Wheel centre for a toy car, 80,000 a year. It joins a soft tyre to a plastic cross axle.

Datum is the outer face of the chassis frame; distances run outward along the axle. The axle is 7.1 mm over its ribs, which are 2.2 mm wide. It has a groove 0.22 mm deep at 9.25 mm and ends at 30.05 mm.

The tyre is 20 mm wide, centred at 13.75 mm, with a bore of 40 mm. Twenty windows, 2.8 mm round the tyre and 4.4 mm across it, pierce its middle at 18 degree steps. Midway between them, ribs reach inward to a radius of 17.4 mm.

The wheel carries 28 N when a child leans on the car, and up to 0.19 N m of drive. The tyre must not slip or walk off. Both joints are made by hand.

A solid centre 40 mm across would be heavy and sink badly, so I use a drum of 28.6 mm with a 1.4 mm wall and five fins that reach the tyre's bore. The drum passes inside the tyre's ribs. Each fin is up to 1.5 mm thick and stands between two ribs. If one fin bears all 28 N on the 11 mm of its edge that meets the tyre, it sees about 2 MPa.

Five fins at 72 degrees match every fourth window. A lug on each, 3.4 mm wide and 0.6 mm high, snaps into its window. It stops the tyre walking off and carries the drive: 0.19 / 0.020 / 5 = 1.9 N per fin. If the soft edge yields, the fin meets a rib.

The drum is 27 mm long and starts 0.25 mm off the frame. Its web and a 10.6 mm boss are centred 9 mm from its inner end, on the axle's groove, where two beads click in. Five spokes brace the outer part. The cross hole grips one pair of ribs only, so it goes on by hand. ABS, injection moulded, is stiff enough for the thin walls. The spokes are 1.2 mm thick at the web and taper to 0.8 mm at their outer end, and they meet the drum's wall without pads. With spokes of 3.2 mm, and a pad behind each fin that thickens the wall to 3.5 mm, 2.5 times its 1.4 mm, the hub would sink there.

The model, in FreeCAD:

```python
"""Hub. The drum's inner end is at z = 0."""

import math
import FreeCAD as App
import Part
from FreeCAD import Vector

BEAM = 9.9  # length of the boss and of its cross hole
HALF = BEAM / 2
DRAFT, FULL_DRAFT = 0.7, 1
HOLE = 7.3  # the chassis' round hole in which the axle turns
AXLE, RIB = HOLE - 0.2, 2.2  # cross axle: over the ribs, one rib
GRIP, RIB_PLAY = 0.07, 0.06  # interference of axles in cross holes, over one pair of ribs; play at the other pair and at all flanks
DETENT = 0.18  # height of the two beads with which the hub clicks onto its axle
LAND = 4  # straight part of a cross hole
SIDES = (1, -1)  # the two ways along z
TYRE_R = 27
TYRE_BORE = 20
HUB_D, HUB_WIDTH, HUB_WEB, FINS = 28.6, 27, 9, 5
Z_AXIS = Vector(0, 0, 1)


def lean(height, angle=DRAFT):
    return height * math.tan(math.radians(angle))


def prism(points, direction):
    return Part.Face(Part.makePolygon(points + points[:1])).extrude(direction)


def along_x(length, *points):
    """A prism from x = 0, from (y, z) points."""
    return prism([Vector(0, y, z) for y, z in points], Vector(length, 0, 0))


def along_y(width, *points):
    """A prism with its middle at y = 0, from (x, z) points."""
    return prism([Vector(x, -width / 2, z) for x, z in points], Vector(0, width, 0))


def turned(*points):
    """A solid of revolution about z, from (radius, z) points."""
    outline = [Vector(r, 0, z) for r, z in points]
    return Part.Face(Part.makePolygon(outline + outline[:1])).revolve(Vector(0, 0, 0), Z_AXIS, 360)


def both_ends(*points):
    """The points, and their mirror image below z = 0."""
    return [*points, *[(r, -z) for r, z in points[::-1] if z]]


def block(x0, x1, y0, y1, z0, z1):
    return Part.makeBox(x1 - x0, y1 - y0, z1 - z0, Vector(x0, y0, z0))


def slot(size_x, size_y):
    """A slot with a straight land in its middle, flaring towards both ends."""
    def outline(size):
        side = both_ends((size / 2 + lean((BEAM - LAND) / 2), HALF), (size / 2, LAND / 2))
        return side + [(-x, z) for x, z in side[::-1]]

    across = along_x(BEAM, *outline(size_y)).translated(Vector(-HALF, 0, 0))
    return along_y(BEAM, *outline(size_x)).common(across)


def cross_hole():
    """Takes a cross axle; it grips with a straight land in its middle."""
    # A loose slot, and a tight one square to it. The hub springs oval on two ribs' tips, so that a child can push it on.
    width = RIB + RIB_PLAY
    loose = slot(AXLE + RIB_PLAY, width)
    tight = slot(width, AXLE - GRIP)
    lead_ins = [Part.makeCone(2.4, 1.4, 0.6, Vector(0, 0, s * HALF), Vector(0, 0, -s)) for s in SIDES]
    return loose.multiFuse([tight] + lead_ins).removeSplitter()


def detent():
    """Two beads in the middle of a cross hole, which click into the axle's groove"""
    ring = turned(*both_ends((AXLE / 2 - DETENT, 0.1), (AXLE / 2 + 0.3, 1.1)))
    return ring.common(block(-RIB, RIB, -HALF, HALF, -HALF, HALF))


r, middle, inside = HUB_D / 2, HUB_WIDTH / 2, HUB_D / 2 - 1.4

fin = block(r - 0.8, TYRE_BORE, -1, 1, 0.8, HUB_WIDTH - 0.8)
corners = [e for e in fin.Edges if e.CenterOfMass.x > TYRE_BORE - 0.1 and abs(e.CenterOfMass.y) < 0.1]
fin = fin.makeFillet(5, corners)
fin = fin.fuse(block(r, TYRE_BORE + 0.6, -1, 1, middle - 1.7, middle + 1.7)).removeSplitter()  # its lug snaps into a window of the tyre
end = 0.75 - lean(middle, FULL_DRAFT)
fin = fin.common(along_x(TYRE_R, (-end, 0), (end, 0), (0.75, middle), (end, HUB_WIDTH), (-end, HUB_WIDTH), (-0.75, middle)))

spoke = along_y(4, (4.6, HUB_WEB), (inside + 0.5, HUB_WEB), (inside + 0.5, HUB_WIDTH), (11, HUB_WIDTH), (4.6, HUB_WEB + 3))  # runs into the drum's wall
end = 0.6 - lean(HUB_WIDTH - HUB_WEB)
spoke = spoke.common(along_x(r, (-0.6, HUB_WEB), (0.6, HUB_WEB), (end, HUB_WIDTH), (-end, HUB_WIDTH)))  # thin, against sinking

# drum, web and boss
low, high = HUB_WEB - 0.9, HUB_WEB + 0.9
rim = r - lean(middle, FULL_DRAFT)
boss_end = 10.6 / 2 - lean(HALF, FULL_DRAFT)
boss_foot = 10.6 / 2 - lean(0.9, FULL_DRAFT)
hub = turned(
    (0, HUB_WEB - HALF),
    (boss_end, HUB_WEB - HALF),
    (boss_foot, low),
    (inside - lean(low), low),
    (inside, 0),
    (rim, 0),
    (r, middle),
    (rim, HUB_WIDTH),
    (inside, HUB_WIDTH),
    (inside - lean(HUB_WIDTH - high), high),
    (boss_foot, high),
    (boss_end, HUB_WEB + HALF),
    (0, HUB_WEB + HALF),
)
arms = [arm.rotated(Vector(0, 0, 0), Z_AXIS, i * 360 / FINS) for i in range(FINS) for arm in (fin, spoke)]
hub = hub.multiFuse(arms).removeSplitter()
hub = hub.cut(cross_hole().translated(Vector(0, 0, HUB_WEB)))
hub = hub.fuse(detent().translated(Vector(0, 0, HUB_WEB))).removeSplitter()

result = hub
Part.show(result)
```
